A palletizing gripper lifts cardboard cases by vacuum. This pad is the piece that touches and seals on them.

- Case: top face 372 × 240 mm, up to 17.5 kg, slightly uneven. A taped seam runs along its long centreline and may leak.
- The pad is glued under a plate of 310 × 160 mm with 50 mm corners.
- From the plate's centre, 16 suction valves stand at x = ±12.5, ±37.5, ±62.5 and ±87.5, y = ±24. Each is 9.2 mm across and 7 mm high, and shuts if air rushes in.
- Four screw heads, 7 mm across and 5 mm high with their seals, stand at (±62.5, ±49). They must stay reachable with the pad in place.
- Vacuum: 0.6 bar. The pad must hold four times the heaviest case's weight even when four valves have shut.
- Neither valves nor screws may touch the case.
- 40 a year, besides spares.

Four times 17.5 kg is 687 N, to be held by twelve of sixteen cells: at 0.06 N/mm² each needs 954 mm². The valves stand 25 mm apart, so I make the cells 18 mm wide, which leaves 7 mm of foam between them to seal. With rounded ends they must be at least 57 mm long, and I take 58 mm. That gives 975 mm² each and 702 N from twelve.

The cells run from 10 to 68 mm on either side of the centreline. The 20 mm strip between them covers the seam, so a leaking seam feeds no cell. Each cell takes in its valve, and four of them also leave a screw head open to the driver.

The foam is closed-cell, since open cells would let air through sideways. It is 20 mm thick: with 7 mm valves, it may be squeezed by up to 13 mm before a case touches them.

It is cut from sheet by laser to the plate's outline, which needs no die.

The model, in CadQuery:

```python
"""Foam pad."""

import cadquery as cq

PAD = (310, 160, 50)
PAD_T = 20
CELL_W = 18
CELL_L = 58
CELL_PITCH = 25
CELL_ROWS = 39
CELLS = [(CELL_PITCH * (i - 3.5), CELL_ROWS * j) for i in range(8) for j in (-1, 1)]

length, width, corner_radius = PAD

result = (
    cq.Workplane("XY")
    .box(length, width, PAD_T, centered=(True, True, False))
    .edges("|Z")
    .fillet(corner_radius)
    .faces(">Z")
    .workplane()
    .pushPoints(CELLS)
    .slot2D(CELL_L, CELL_W, 90)
    .cutThruAll()
)
```
